Four drawers in a tool chest each need a pull along the whole front, 529 mm long. The front's upper edge ends in a lip of 0.6 mm steel, about 0.76 mm thick with its paint. From the front's face the lip runs 8 mm forward, then 10 mm down at 60 degrees below level.

The pull must cover the lip's sharp edge and stay on for good, without marking the paint elsewhere. It is fitted after painting, from one end. Above the lip there are only 3 mm to the next fixed edge. Fingertips reach in from below, behind the lip, and may tug with 200 N if the drawer is locked. Hands are often oily. We need 80,000 a year.

The pull is a profile that copies the lip and hooks round its edge. Extruding it in 6063-T6 gives that section directly, and sawing gives the length.

The wall is 1.2 mm throughout, which fills evenly in the die and leaves 1.8 mm above the pull. The top is flat for 8 mm, and the face then follows the lip down at 60 degrees. At its end the profile turns back under the lip as a short hook, so fingers meet a round edge instead of cut sheet. Behind the hook there are about 10 mm for fingertips.

The hook is extruded with a 1 mm gap. The painted lip is 0.76 mm thick, so the pull slides on from the end without scraping. The hook is then crimped shut on the lip, which holds the pull with no screws, glue or holes.

The part in OpenSCAD (millimetres):

```openscad
/*
Chest pull. Slides onto the coated lip of the front with its hook open, and is crimped round the lip's edge.

Drawn as crimped, with the hook's gap at the bare lip's 0.6 mm. For the extrusion die, set gap = 1.
*/

$fn = 96;

THIN = 0.6;
SHALLOW = [509, 222, 41, 20];
FRONT_WING = 10;
GRIP_FLAT = 8;
GRIP_SLOPE = 10;
GRIP_ANGLE = 60;
PULL_T = 1.2;

size = SHALLOW;
gap = THIN;

a = GRIP_ANGLE;
down = [-cos(a), -sin(a)];
out = [-sin(a), cos(a)];
knee = [-GRIP_FLAT, 0];
tip = knee + down * GRIP_SLOPE;
x = size[0] / 2 + FRONT_WING;

// The hem turns back under the slope, leaving the gap for the lip
r = gap / 2;
hem_centre = tip - out * r;
under = tip - out * gap;
hook = under - down * (4 - gap - r);

// The knee's bend starts and ends this far from its corner
setback = r * tan(a / 2);
knee_centre = knee + [setback, -r];

// Points of an arc, both ends included
function arc(centre, radius, from, to) =
    let (n = ceil($fn * abs(to - from) / 360))
    [for (i = [0 : n])
        let (t = from + (to - from) * i / n)
        centre + radius * [cos(t), sin(t)]];

module profile() {
    polygon(concat(
        [hook],
        arc(hem_centre, r, 270 + a, 90 + a),
        arc(knee_centre, r, 90 + a, 90),
        [[0, 0]],

        // Outer side of the sheet
        [[0, PULL_T]],
        arc(knee_centre, r + PULL_T, 90, 90 + a),
        arc(hem_centre, r + PULL_T, 90 + a, 270 + a),
        [hook - out * PULL_T]
    ));
}

rotate([90, 0, 90])
    linear_extrude(height = 2 * x, center = true)
        profile();
```
